Hirers set a 1.55 kg quadcopter down on stones. A guard under each motor takes the blow and is the foot it stands on. This hand fits rear left and front right; 4,000 a year.

From the motor axis, u outward along the arm, v across, in mm:
- The arm's end is a flat pad 6 mm thick. Its edge runs (−8, −11), (8.1, −11.3), (11.1, −8.2), (12, 1.4), (19.1, 7.7), (19.1, 10.1), (14.8, 12.5), (−8, 11), with 1.5 mm corners. The arm, 15 mm wide, leaves towards −u.
- Four M3 motor screws come from below, on a 16 or 19 mm circle at 45 degrees to the arm. Heads are 5.7 mm across and 1.65 mm high.
- The motor's shaft end may come through the middle.
- Screw heads under the craft's body hang 4.7 mm below the pad's underside and must stay off the ground.
- The guard must stay on while no motor is fitted.

A foot that is struck often should give and spring back, so this is TPU, and the volume pays for a mould.

The foot reaches 9 mm below the pad, which keeps the body's screw heads 4.3 mm off flat ground. It narrows downward in facets to a small tip.

A wall about 1.6 mm thick wraps the pad's outer end and stands 1.5 mm above its top. It is open towards the arm. Along both sides a lip reaches 0.45 mm over the pad's edge: it snaps on, and holds the guard until the motor is fitted.

The motor's screws then pinch a 2 mm floor against the pad. Their heads lie in pockets about 6 mm wide, drawn out to suit both circles, and so sit more than 5 mm above the ground. A blind relief, 7 mm across at its mouth and 6 mm deep, clears the shaft end. The pockets have 1 degree of draft.

Bare, the floor would be too soft for the screws that hold the motor. Beside a 3.2 mm slot a head would bear on only 13 mm² of TPU; an M3 screw tightened to 0.6 N m pulls about 1,000 N, which is 77 MPa, several times what TPU carries. It would creep, the screws would slacken, and the motor could work loose in flight. So the floor's four slots are 4.9 mm wide, and each takes a steel sleeve of 3.2 mm bore, 5 mm outside and 1.8 mm long, pushed in from below: 16,000 a year. The slot grips the sleeve, and lets it slide to either circle. The sleeve carries the clamp to the pad, and the head's rim still pinches the floor by 0.2 mm. The pad is carbon laminate, slotted for both circles too; the sleeve bears on 8 mm² of it, at about 120 MPa, which the laminate stands.

CAD program (build123d, mm):

```python
"""Guard A. Rear left and front right. x is u and y is v; z runs up from the foot's tip, so the pad's underside is at z = 9."""

import math
from build123d import *

BOTTOM_T = 3
ARM_T = 6
Z_BOTTOM = 6
Z_ARM = Z_BOTTOM + BOTTOM_T
Z_MIDDLE = Z_ARM + ARM_T
ARM_R = 1.5
ARM_W = 15
PAD = [(-12.5, -ARM_W / 2), (-8, -11), (8.1, -11.3), (11.1, -8.2), (12, 1.4), (19.1, 7.7), (19.1, 10.1), (14.8, 12.5), (-8, 11), (-12.5, ARM_W / 2)]
MOTOR_CIRCLES = (16, 19)  # M3 motor patterns "16 x 16" and "19 x 19"
GUARD = [(-15.5, -4.5), (-7.3, -12.7), (8.8, -12.9), (12.7, -8.9), (13.6, 0.6), (20.7, 7), (20.7, 11), (15.2, 14.1), (-7.3, 12.7), (-15.5, 4.5)]
GUARD_RINGS = [(0, 0.14), (0.4, 0.26), (7, 0.93), (8.3, 0.998), (Z_ARM, 1)]  # height and scale of the faceted foot
GUARD_H, GUARD_MOUTH, GUARD_R = 16.5, -6.8, 2.5
GUARD_LEAN = 0.008
GUARD_LIP, GUARD_LIP_SPAN = 0.45, (-5, 7)  # snaps over the pad
GUARD_FLOOR, GUARD_POCKET = 2, 6.2  # under and round the heads of the motor's M3 screws; the pockets are drawn out to take either pattern
GUARD_SLOT = 4.9  # grips steel sleeves, 5 outside, 3.2 bore, 1.8 long, which carry the screws' clamp through the floor
GUARD_CORE = (7, 6)  # room for the motor's shaft end
DRAFT = 1


def shape(points, radius=0, on=Plane.XY, blends=()):
    """A polygon, its corners rounded, that faces along its plane's normal. blends: (corner, radius) of those that differ."""
    area = sum(a[0] * b[1] - b[0] * a[1] for a, b in zip(points, points[1:] + points[:1]))
    radii = {point: dict(blends).get(point, radius) for point in points}
    with BuildSketch(on) as sketch:
        Polygon(*(points if area > 0 else points[::-1]), align=None)
        for r in sorted(set(radii.values()) - {0}):
            fillet([v for v in sketch.vertices() if any(radii[p] == r and math.dist(p, (v.X, v.Y)) < 1e-6 for p in points)], r)
    return sketch.sketch


def level(z):
    return Plane.XY.offset(z)


def scaled(points, factor):
    return [(x * factor, y * factor) for x, y in points]


def guard_ring(z, factor):
    """The guard's outline at one height, the corners of its outer end rounded."""
    with BuildSketch(level(z)) as sketch:
        add(shape(scaled(GUARD, factor)))
        fillet([v for v in sketch.vertices() if v.X > 0], GUARD_R * factor)
    return sketch.sketch


seat = [(-20, PAD[1][1]), *PAD[1:-1], (-20, PAD[-2][1])]
with BuildPart() as part:
    loft([guard_ring(Z_ARM, 1), guard_ring(GUARD_H, 1 - GUARD_LEAN)], ruled=True)
    loft([shape(seat, ARM_R, level(Z_ARM)), shape(scaled(seat, 1 + GUARD_LEAN), ARM_R, level(GUARD_H))], ruled=True, mode=Mode.SUBTRACT)
    split(bisect_by=Plane((GUARD_MOUTH, 0, Z_ARM), z_dir=(1, 0, -math.tan(math.radians(2 * DRAFT)))))
    loft([guard_ring(*ring) for ring in GUARD_RINGS], ruled=True)
    for (u0, v0), (u1, v1) in ((PAD[1], PAD[2]), (PAD[-2], PAD[-3])):
        out, lean = math.copysign(1, v0), math.atan2(v1 - v0, u1 - u0)
        wall = Plane((GUARD_LIP_SPAN[0], v0 + (GUARD_LIP_SPAN[0] - u0) * math.tan(lean), Z_MIDDLE), (-math.sin(lean), math.cos(lean), 0), (math.cos(lean), math.sin(lean), 0))
        lip = [(out * 0.5, 0), (out * 0.1, 0), (-out * GUARD_LIP, 0.1), (-out * GUARD_LIP, 0.5), (out * 0.2, 1.3), (out * 0.5, 1.3)]
        extrude(shape(lip, on=wall), GUARD_LIP_SPAN[1] - GUARD_LIP_SPAN[0])
    with BuildSketch():
        with PolarLocations(sum(MOTOR_CIRCLES) / 4, 4, 45):
            SlotCenterToCenter((MOTOR_CIRCLES[1] - MOTOR_CIRCLES[0]) / 2, GUARD_POCKET)
    extrude(amount=Z_ARM - GUARD_FLOOR, taper=DRAFT, mode=Mode.SUBTRACT)
    with BuildSketch():
        with PolarLocations(sum(MOTOR_CIRCLES) / 4, 4, 45):
            SlotCenterToCenter((MOTOR_CIRCLES[1] - MOTOR_CIRCLES[0]) / 2, GUARD_SLOT)
    extrude(amount=Z_ARM, mode=Mode.SUBTRACT)
    with BuildSketch(level(Z_ARM)):
        Circle(GUARD_CORE[0] / 2)
    extrude(amount=-GUARD_CORE[1], taper=3 * DRAFT, mode=Mode.SUBTRACT)

result = part.part
```
